Two of these pins carry the front bumper of an 80 kg outdoor robot and let it give way by 8 mm. Lengths run outward from the outer face of the guide bush, whose bore is 10 mm wide and 28 mm long. A coil spring, 13 mm inside and 16.2 mm outside, fills the first 22 mm at rest. The bumper plate swings on a 6 mm shoulder screw with an M5 thread, 83 mm out and square to the pin, over a 20 mm washer that lies 7 mm above the pin's axis. The washer is 1.5 mm thick, and the plate on it reaches 13 mm inward of the screw. A switch plate is screwed on with M5 at the inner end, level with the end of the bush. If the robot pushes on against a wall, one pin may take 800 N, 12.5 mm above its axis. The bush leads through the wall of the robot's box, and splash must not get through it. Yearly need: 300.

The pin slides, seals and stops the bumper, so I turn it in one piece from stainless 420 and harden it against wear.

A 9.8 mm shank runs in the bush. At 8 mm out it steps up to 12.4 mm. That step meets the bush after the full stroke, so the push goes into the bush and not the spring, and the same section centres the spring. The 20 mm head starts at 22 mm, as the spring's outer seat, and ends at 95 mm.

A milled flat, 26 mm long and 7 mm above the axis, seats the washer; the M5 thread for the shoulder screw crosses the pin there. A groove 7.5 mm across takes a 7.5 × 1.5 O-ring, 12 mm inside the bush at rest and 20 mm at full stroke, so it never leaves the bore.

At the stop, 800 N × 12.5 mm = 10 N m bends the shank to about 110 MPa, which is low for hardened steel.

CAD program (build123d, mm):

```python
"""Front guide pin: z runs outward from the outer face of the guide bush, and y is up."""

import math
from build123d import *

CUT = Mode.SUBTRACT
UP = (0, 0, 1)
DOWN = (0, 0, -1)
EAST = (1, 0, 0)
NORTH = (0, 1, 0)
PITCH = {2: 0.4, 3: 0.5, 4: 0.7, 5: 0.8, 6: 1, 8: 1.25}


def spot(x, y, z, way=UP):
    """A place whose z points the given way: out of a hole, or from a screw's tip to its head."""
    return Location(Plane((x, y, z), x_dir=NORTH if abs(way[0]) > 0.99 else Vector(EAST) - Vector(way).normalized() * Vector(way).normalized().X, z_dir=way))


BOX_X = 315
BUMPER_TRAVEL = 8
FRONT_REACH = 44
PIVOT_X = 358
PIN_HEAD = 20
PIN_FLAT = 7
BUSH_FLANGE = 4
BUSH_L = 28
BUMPER_SPRING = 22
PIN_SEAL_Z = -12


def outline(points, plane=Plane.XY):
    """A closed sketch through the points; a third number rounds that corner."""
    if sum(a[0] * b[1] - b[0] * a[1] for a, b in zip(points, points[1:] + points[:1])) < 0:
        points = points[::-1]
    with BuildSketch(plane) as sketch:
        Polygon(*[p[:2] for p in points], align=None)
        for x, y, radius in [p for p in points if len(p) == 3]:
            fillet(sketch.vertices().sort_by_distance((x, y, 0))[0], radius)
    return sketch.sketch


def prism(points, start, end, plane=Plane.XY, mode=Mode.ADD):
    extrude(outline(points, plane.offset(start)), amount=end - start, dir=plane.z_dir, mode=mode)


def block(x0, x1, y0, y1, z0, z1, radius=0, mode=Mode.ADD):
    prism([(x, y, radius) if radius else (x, y) for x, y in ((x0, y0), (x1, y0), (x1, y1), (x0, y1))], z0, z1, mode=mode)


def rounds(places, d, start, end, mode=Mode.ADD):
    """Cylinders along the z of each place."""
    with Locations(*[place * Pos(0, 0, (start + end) / 2) for place in places]):
        Cylinder(d / 2, abs(end - start), mode=mode)


def drill(places, d, depth, below=0):
    rounds(places, d, -below - depth, -below, CUT)


def tap(places, d, depth, below=0):
    """Blind tapped holes, drilled three pitches deeper than the thread."""
    drill(places, d, depth, below)
    drill(places, round(d - PITCH[d] + 0.01, 1), depth + 3 * PITCH[d], below)


def bevelled(profile):
    """A turned profile (r, z); a third number chamfers that corner."""
    points = []
    for before, here, after in zip(profile[-1:] + profile[:-1], profile, profile[1:] + profile[:1]):
        if len(here) == 2:
            points.append(here)
            continue
        for other in (before, after):
            part = here[2] / math.dist(here[:2], other[:2])
            points.append((here[0] + (other[0] - here[0]) * part, here[1] + (other[1] - here[1]) * part))
    return points


def ring_groove(r, root, z, width):
    """The corners of an O-ring's groove, in a profile that runs toward +z."""
    return [(r, z - width / 2), (root, z - width / 2), (root, z + width / 2), (r, z + width / 2)]


def turned(profile, mode=Mode.ADD):
    revolve(outline(bevelled(profile), Plane.XZ), Axis.Z, mode=mode)


def guide_pin_profile(reach):
    end = PIVOT_X + 12 - BOX_X - BUSH_FLANGE + reach
    return [(0, -BUSH_L), (4.9, -BUSH_L, 0.5), *ring_groove(4.9, 3.75, PIN_SEAL_Z, 2), (4.9, BUMPER_TRAVEL),
            (6.2, BUMPER_TRAVEL), (6.2, BUMPER_SPRING), (PIN_HEAD / 2, BUMPER_SPRING), (PIN_HEAD / 2, end, 0.5), (0, end)]


PIN_SEAT = 26  # length of the flat under the plate
reach = FRONT_REACH

profile = guide_pin_profile(reach)
end = profile[-1][1]
with BuildPart() as pin:
    turned(profile)
    block(-PIN_HEAD, PIN_HEAD, PIN_FLAT, PIN_HEAD, end - PIN_SEAT, end, mode=CUT)
    drill([spot(0, PIN_FLAT, end - 12, NORTH)], 5, PIN_HEAD)
    tap([spot(0, 0, -BUSH_L, DOWN)], 5, 10)

result = pin.part
```
